Job: the front half of a small housing that holds a drone's camera and lets a finger tilt it from level to 45° down.

All sizes are from the tilt axis, with y to the rear and z up.

- Camera: a block 8.5 mm square and 5 mm deep, whose front face sits at y -4.8. Its lens, 6 mm across, reaches y -6.2. A flat cable 7.4 mm wide leaves at the bottom, toward the rear. The block is glued in behind the front wall, as the lid stays 2.6 mm clear of its back.
- Cheeks of the body: inner faces at x ±8.55, each about 1 mm thick, with slots 3.2 mm wide that are open at the top. A retainer lies outside the cheeks, from x ±9.9 outward, with its underside at z 1.65. It holds down only what reaches under it.
- A rubber ring of 3 mm bore and 1 mm cord goes on each side between housing and cheek. It must be squeezed, as it alone holds the angle.
- The belly's floor is 6.5 mm below the axis and starts 3.1 mm behind it. Ahead of that the belly is open between the cheeks, so the housing may dip through it.
- A lid closes the rear. Its flat inner face is at y 2.8, with a welding ridge 0.25 mm high. Two ribs on it, at x ±5.6 to ±6.6 and 9.3 mm tall, reach 1.5 mm into the housing and centre the lid.

Yearly need: 100,000.

The housing must hold the camera, turn in two slots and squeeze two rings. I mould it in ABS, which welds well to a lid of the same plastic.

The box is 15.4 x 11.5 mm with 1 mm side walls. Its width sets the friction. From 7.7 to the cheek at 8.55 leaves 0.85 mm for a 1 mm cord, so each ring is squeezed by 0.15 mm.

The trunnions are 3 mm across, to fit the rings and the slots, and end at x ±10.9, past the cheeks and 1 mm under the retainer. The mould parts through their middle at y 0, so they need no slide. In front of that plane the box narrows by 1°.

The front wall is 1.2 mm thick, with a 6.2 mm hole for the lens and a raised rim of 8.2 mm round it. Two low bars stand beside the rim. A slot 8 mm wide in the floor, open to the rear, lets the camera slide in with its cable attached. The rear rim ends at y 2.55, where the lid's ridge melts onto it.

CAD program (FreeCAD, mm):

```python
"""Camera front."""

import math

import FreeCAD as App
import Part
from FreeCAD import Vector

SKIN = 1.0
DRAFT, PIN_DRAFT = 1, 0.6
PLAY = 0.2
DIRECTOR = 0.25  # the ridge that melts in an ultrasonic weld; it is drawn whole, with the seam open by so much
CAMERA_WIDTH, CAMERA_HEIGHT, CAMERA_FACE, CAMERA_BACK = 15.4, 11.5, -6, 2.8
LENS_D = 6
BEZEL_D = 8.2
TRUNNION_D = 3
TRUNNION_END = 10.9
FLEX_WIDTH = 7.4


def tan(angle):
    return math.tan(math.radians(angle))


def plan(x0, x1, z0, z1, y, inset=0.0, radius=0.0):
    """A rectangle at y, moved in by inset, with rounded corners."""
    x0, x1, z0, z1 = x0 + inset, x1 - inset, z0 + inset, z1 - inset
    if not radius:
        return Part.makePolygon([Vector(x0, y, z0), Vector(x1, y, z0), Vector(x1, y, z1), Vector(x0, y, z1), Vector(x0, y, z0)])
    r = radius
    m = r * (1 - math.sqrt(0.5))

    def line(xa, za, xb, zb):
        return Part.LineSegment(Vector(xa, y, za), Vector(xb, y, zb)).toShape()

    def arc(xa, za, xm, zm, xb, zb):
        return Part.Arc(Vector(xa, y, za), Vector(xm, y, zm), Vector(xb, y, zb)).toShape()

    return Part.Wire([
        line(x0 + r, z0, x1 - r, z0),
        arc(x1 - r, z0, x1 - m, z0 + m, x1, z0 + r),
        line(x1, z0 + r, x1, z1 - r),
        arc(x1, z1 - r, x1 - m, z1 - m, x1 - r, z1),
        line(x1 - r, z1, x0 + r, z1),
        arc(x0 + r, z1, x0 + m, z1 - m, x0, z1 - r),
        line(x0, z1 - r, x0, z0 + r),
        arc(x0, z0 + r, x0 + m, z0 + m, x0 + r, z0),
    ])


def both_sides(solid):
    return [solid, solid.mirror(Vector(0, 0, 0), Vector(1, 0, 0))]


CAMERA_FLOOR = -CAMERA_HEIGHT / 2
CAMERA_SEAT = CAMERA_FACE + 1.2
CAMERA_SEAM = CAMERA_BACK - DIRECTOR


def camera_outline(y, inset=0.0, narrowing=0.0):
    return plan(-CAMERA_WIDTH / 2, CAMERA_WIDTH / 2, CAMERA_FLOOR, -CAMERA_FLOOR, y, inset + narrowing, 1.4 - inset * 0.8 - narrowing)


def camera_block(y, end, inset=0.0):
    """The camera's outline at y, drafted so that it narrows toward end."""
    return Part.makeLoft([camera_outline(y, inset), camera_outline(end, inset, abs(end - y) * tan(DRAFT))], True, True)


def camera_skin():
    front = camera_block(0, CAMERA_FACE)
    back = Part.Face(camera_outline(0)).extrude(Vector(0, CAMERA_SEAM, 0))
    return front.fuse(back).removeSplitter()


def make_camera_front():
    housing = camera_skin().cut(camera_block(CAMERA_BACK, CAMERA_SEAT, SKIN))

    bezel = Part.makeCylinder(BEZEL_D / 2, 0.5, Vector(0, CAMERA_FACE, 0), Vector(0, -1, 0))
    bars = [Part.makeBox(1, 0.5, 8, Vector(x - 0.5, CAMERA_FACE - 0.5, -4)) for x in (-12.4 / 2, 12.4 / 2)]
    housing = housing.multiFuse([bezel, *bars]).removeSplitter()
    housing = housing.cut(Part.makeCylinder((LENS_D + PLAY) / 2, -CAMERA_FACE + 1, Vector(0, 0, 0), Vector(0, -1, 0)))

    start = CAMERA_WIDTH / 2 - 0.5
    pin = Part.makeCylinder(TRUNNION_D / 2, TRUNNION_END - 0.3 - start, Vector(start, 0, 0), Vector(1, 0, 0))
    tip = Part.makeCone(TRUNNION_D / 2, TRUNNION_D / 2 - 0.3, 0.3, Vector(TRUNNION_END - 0.3, 0, 0), Vector(1, 0, 0))
    housing = housing.multiFuse(both_sides(pin.fuse(tip))).removeSplitter()

    # The flex cable leaves through the floor
    flex = (-FLEX_WIDTH / 2 - 0.3, FLEX_WIDTH / 2 + 0.3, CAMERA_FLOOR - 1, CAMERA_FLOOR + 2)
    root = plan(*flex, CAMERA_BACK, -(CAMERA_BACK - CAMERA_SEAT) * tan(PIN_DRAFT))
    housing = housing.cut(Part.makeLoft([root, plan(*flex, CAMERA_SEAT)], True, True))
    return housing.removeSplitter()


result = make_camera_front()
Part.show(result)
```
